A signal tower stands beside a forklift's mast on a small folded shelf. This arm carries the shelf. There is one on each side of the mast, so that the tower can go on either, which makes 400 a year. Datum: y rearward from the front axle, z from the ground, mast upright.

- Behind the arm is a steel block, 60 mm along y and 40 mm high, centred at y = -194, z = 1,888. The arm is welded to its outer face, 25.4 mm off the rail.
- The shelf's leg lies on the arm's outer face, with M6 x 10 screws at y = -134 and -102, z = 1,888. They go in from outside, and nobody can hold a nut behind.
- Someone may push the tower's top sideways with 100 N, 257 mm above the screws.

The push twists the arm with 100 x 0.257 = 26 N·m. On a flat section of 34 x 4.76 mm that gives 26,000 / (0.304 x 34 x 4.76²) = 111 MPa in shear, below the 136 MPa at which S235 yields. So a plain strip of mild steel is enough, laser-cut and painted.

The strip is 164 mm long. It covers the block's full length and runs 104 mm past it to the rear, under both screws. At 34 mm high it leaves a 3 mm ledge of the block above and below for the weld.

The two M6 holes are tapped in a jig straight into the 4.76 mm plate, nearly five turns of thread, so no nut is needed. The screws' ends stand out behind into the gap that the block keeps open. Corners have a 4 mm radius, because the arm sits where people reach.

The part in build123d (millimetres):

```python
"""Guide arm, drawn flat: the origin is the middle of the block (y = -194, z = 1888 on the truck), x points to the rear and y up."""

from build123d import *

T5 = 4.76
SIDES = (1, -1)  # left, right
GUIDE = (-194, 1888)
GUIDE_SCREWS = 32
BEACON = (366, -118)
CUT = Mode.SUBTRACT


def grid(centre, wide, high=0):
    """Two places side by side, or the four corners of a rectangle."""
    return [(centre[0] + a * wide / 2, centre[1] + b * high / 2) for a in SIDES for b in (SIDES if high else (0,))]


def holes(d, places):
    with Locations(*places):
        Circle(d / 2, mode=CUT)


BEACON_SCREWS = grid((BEACON[1], GUIDE[1]), GUIDE_SCREWS)

with BuildPart() as arm:
    with BuildSketch():
        with Locations((52, 0)):
            RectangleRounded(164, 34, 4)
        holes(6, [(y - GUIDE[0], 0) for y, _ in BEACON_SCREWS])
    extrude(amount=T5)

result = arm.part
```
